If the controller fails, the shoulder of our camera robot must end its travel on something cheap instead of breaking a casting. Each robot has one such stop at either end of the travel, so we need 24 a year.

The stop sits in a blind bore, 29.97 mm in diameter and 42 mm deep, with a 10 mm hole behind it for a drift. A dog on the arm strikes it sideways at 205 mm from the shoulder axis. The dog covers everything from 20 mm outward, measured from the bore's face. The arm's flank passes at 44 mm.

A bought rubber sleeve, 29 mm bore, 40 mm outside and 30 mm long, goes over the outer end.

At half speed the arm brings 580 J, and its brake adds 3.45 kN m. It must stop within 4°. That is the rear end, where a safe limit halves the speed; at the front end the arm can come at full speed, with 2,330 J. Keep the force below 90 kN.

This part is meant to bend, so it is soft S235 bar, turned, blackened and never hardened.

The shank is 30.03 mm over 42 mm, a 0.06 mm press in the bore. Beyond the face it drops to 29.8 mm, which passes the bore freely and still grips the 29 mm sleeve. It stands out 40 mm, so the dog meets its outer 20 mm, with 4 mm left to the arm's flank.

As the pin gives, the dog bears at its inner edge, 20 mm from the seat. The pin then folds at 29.8³ / 6 × 235 / 20 = 52 kN at minimum yield; stronger bar raises that, so the steel grade matters. The grade alone doesn't keep the force below 90 kN: S235 may have a tensile strength of 510 MPa, and as the fold hardens toward that, the force nears 112 kN. The bar's certificate must show 400 MPa at most, which gives 88 kN. At 205 mm the least force, 52 kN, gives 10.6 kN m, and with the brake 14 kN m: 580 / 14,000 rad = 2.4°. At full speed, at the front end, the pin folds much further and hardens from 235 toward 360 MPa or more. At a mean of 66 kN, pin and brake give 17 kN m: 2,330 / 17,000 rad = 7.9°, so the arm needs at least 8° clear beyond that stop.

Both ends have 1.5 mm chamfers. A bent pin is driven out through the hole behind.

The part in CadQuery (millimetres):

```python
"""Shoulder buffer."""

import cadquery as cq

PRESS, DOWEL_GRIP = 0.06, 0.03  # how much the shank is over its bore, and how much that bore is under 30
STOP_PIN = (30, 60)
J2_BUFFER = (42, 40)
BUFFER_D = STOP_PIN[0] - DOWEL_GRIP + PRESS
BUFFER_FREE = 29.8

sunk, out = J2_BUFFER

pin = (
    cq.Workplane("XZ")
    .polyline([
        (0, -sunk),
        (BUFFER_D / 2, -sunk),
        (BUFFER_D / 2, 0),
        (BUFFER_FREE / 2, 1),
        (BUFFER_FREE / 2, out),
        (0, out),
    ])
    .close()
    .revolve(360, (0, 0, 0), (0, 1, 0))
    .faces("<Z or >Z")
    .edges()
    .chamfer(1.5)
)

result = pin
```
